Pupils fix small sensor modules to a robot's deck with these, pressing them in by hand and using no tools; the fleet takes 24,000 a year. Taking the deck's top as zero, the peg fills a 4.8 mm hole through 4 mm of acrylic, and below the deck it may have only a 6.2 mm bore around it. The module above is 1.6 or 2 mm thick with 5 mm holes, and needs at least 1.5 mm of air beneath it for screw heads. A bought toy-brick half bush, 4 mm high, holds it down by gripping a cross axle 4.8 mm over the tips with 1.8 mm arms. In a collision the module pulls with up to 15 N on one peg.

A snap fit that pupils press home needs a springy plastic, so I choose acetal, moulded for the quantity. A 6 x 2 mm collar stands on the deck and gives the module its air. Above it, the cross axle is 7.8 mm long: 2 mm of module and 4 mm of bush leave 1.8 mm to start the bush on.

Below, the 4.7 mm tail is split by a 1.6 mm slit into two legs with barbs 5.4 mm across, which catch 0.1 mm under the deck. The barbs are trimmed to 2.8 mm wide, because their far corners would have to bend further than the legs' middle. Each leg then gives 0.36 mm. Its section is a D 1.55 mm thick, with the round outside 0.91 mm from the neutral axis. Over 5 mm of length the strain there is 3 × 0.91 × 0.36 / 25 = 3.9%, fair for a brief snap. The mould parts along the peg's length, so barbs and slit need no slide. The hold at 15 N is to be tested.

The part in CadQuery (millimetres):

```python
"""Peg. The collar stands on the deck at z = 0; the split tail snaps behind the deck, for which a stock brick pin is twice too long."""

import cadquery as cq

BRICK_AXLE = 4.8
DECK_T = 4
PEG_D, PEG_COLLAR, PEG_AXLE, PEG_ARM, PEG_TAIL = 4.7, (6, 2), 7.8, 1.8, 6.5
PEG_BARB, PEG_BARB_W, PEG_TIP, PEG_SLIT, PEG_SLIT_END = 5.4, 2.8, 4.3, 1.6, 0.7  # each leg bends 0.36 to pass the deck, at about 25 N


def axle_cross(arm, across, length):
    """Toy brick axle: a cross of 1.8 in a circle of 4.8."""
    return (
        cq.Workplane("XY")
        .rect(across, arm)
        .extrude(length)
        .union(cq.Workplane("XY").rect(arm, across).extrude(length))
        .edges("|Z")
        .edges(cq.selectors.BoxSelector((-arm, -arm, 0), (arm, arm, length)))
        .fillet(0.3)
        .intersect(cq.Workplane("XY").circle(across / 2).extrude(length))
    )


(collar_d, collar_h), catch = PEG_COLLAR, -DECK_T - 0.1
section = [(0, -PEG_TAIL), (PEG_TIP / 2, -PEG_TAIL), (PEG_BARB / 2, catch - 0.7), (PEG_BARB / 2, catch - 0.2), (PEG_D / 2, catch), (PEG_D / 2, 0), (collar_d / 2, 0), (collar_d / 2, collar_h), (0, collar_h)]
top = collar_h + PEG_AXLE

envelope_r, tip_round = BRICK_AXLE / 2 + 0.1, 1.2
envelope = (
    cq.Workplane("XZ")
    .lineTo(envelope_r, 0)
    .lineTo(envelope_r, top - tip_round)
    .tangentArcPoint((envelope_r - tip_round, top), relative=False)
    .lineTo(0, top)
    .close()
    .revolve(360, (0, 0, 0), (0, 1, 0))
)
axle = axle_cross(PEG_ARM, BRICK_AXLE, PEG_AXLE).translate((0, 0, collar_h)).intersect(envelope)
body = cq.Workplane("XZ").polyline(section).close().revolve(360, (0, 0, 0), (0, 1, 0))
slit = (
    cq.Workplane("XZ")
    .center(0, -PEG_TAIL)
    .slot2D(2 * (PEG_TAIL + PEG_SLIT_END), PEG_SLIT, 90)
    .extrude(collar_d, both=True)
)

# the barbs are trimmed where the legs don't spring
trim_y = (collar_d + PEG_BARB_W / 2) / 2
trim = (
    cq.Workplane("XY", origin=(0, 0, -PEG_TAIL))
    .pushPoints([(0, -trim_y), (0, trim_y)])
    .rect(2 * collar_d, collar_d - PEG_BARB_W / 2)
    .extrude(catch + PEG_TAIL)
)

result = axle.union(body).cut(slit).cut(trim)
```
